Spring that folds a fuse's hinge toggle once the fuse link has melted. It waits loaded for years outdoors, then must act at once.

- Datum: the toggle's pivot axis, and the outer face of the collar beside the spring. Places in brackets are to the right and up, seen with the collar in front and the spring behind it.
- It sits on a drum 24 mm in diameter, with 14.5 mm between the collar's face and the drum's flange.
- One end anchors in the collar: 3.3 mm holes through two plates, 16 mm across both, at (-26, 10.5) from the pivot.
- The other end pushes on the toggle's round hub, 18 mm in diameter, at (-34, -8) and alongside the coil.
- The hub moves away from the anchor by 45° about the pivot.
- Torque: at least 2.5 N m when set, and at least 1.4 N m after 30°.
- Yearly need: 2,000.

Torque about a pivot with a drum already on it calls for a torsion spring. Stainless spring wire needs no coating that could crack or wear off while it waits.

I use 3 mm wire at a mean coil diameter of 29 mm, which leaves 1 mm around the drum. About 3.6 turns at a pitch of 3.1 mm fit the 14.5 mm of width. Including the legs, the rate is about 2.2 N m per radian. Set 74° from its free shape, the spring gives 2.8 N m, and after 30° of travel still about 1.7 N m. The bending stress when set is 32 × 2,800 / (π × 3³) = 1,060 MPa, about two thirds of the strength of hard-drawn wire.

One leg runs 24 mm from the coil and turns through a 5 mm radius into a hook parallel to the axis. The hook is long enough to pass through both collar plates, so it cannot tilt out. The other leg is a straight 28 mm tail that lies on the hub and slides along it as the toggle folds.

The model, in build123d:

```python
"""Toggle spring, drawn as set, not as wound.

Free, it has 74° less turn: about 3.4 turns at a mean diameter of 30.7 mm.
The origin is on the pivot axis, 12.95 mm out from the collar's face; z points away from the collar, and the coil starts on the x axis.
"""

from math import acos, atan2, degrees, hypot, sqrt
from build123d import *

PIVOT_AT = (34, 8)
HUB_D = 18
FOLD_WIRE, FOLD_R, FOLD_COILS, FOLD_PITCH, FOLD_TAIL, FOLD_HOOK, FOLD_HOOK_R, ANCHOR_AT = 3, 14.5, 3, 3.1, 28, 24, 5, (8, 18.5)
ANCHOR = Vector(ANCHOR_AT) - Vector(PIVOT_AT)
ANCHOR_ANGLE, FOLD_LEG = degrees(atan2(ANCHOR.Y, ANCHOR.X) - acos(FOLD_R / ANCHOR.length)), sqrt(ANCHOR.length ** 2 - FOLD_R ** 2)
PUSH_ANGLE = degrees(atan2(-PIVOT_AT[1], -PIVOT_AT[0]) + acos((FOLD_R + (HUB_D + FOLD_WIRE) / 2) / hypot(*PIVOT_AT)))
FOLD_TURN = 360 * FOLD_COILS + (ANCHOR_ANGLE - PUSH_ANGLE) % 360
wire = FOLD_WIRE
radius = FOLD_R
pitch = FOLD_PITCH
turn = FOLD_TURN
reach = FOLD_LEG
hook = -FOLD_HOOK - FOLD_HOOK_R
bend = FOLD_HOOK_R
tail = FOLD_TAIL

with BuildPart() as spring:
    with BuildLine() as path:
        FilletPolyline((radius, -reach, hook), (radius, -reach, 0), (radius, 0, 0), radius=bend)
        coil = Helix(pitch, pitch * turn / 360, radius, direction=(0, 0, -1), lefthand=True, mode=Mode.PRIVATE)
        coil = coil.rotate(Axis.Z, -degrees(atan2((coil @ 0).Y, (coil @ 0).X)))
        add(coil)
        PolarLine(coil @ 1, tail, turn + 90)
    with BuildSketch(Plane((radius, -reach, hook))):
        Circle(wire / 2)
    sweep(path=path.wire())

result = spring.part
```
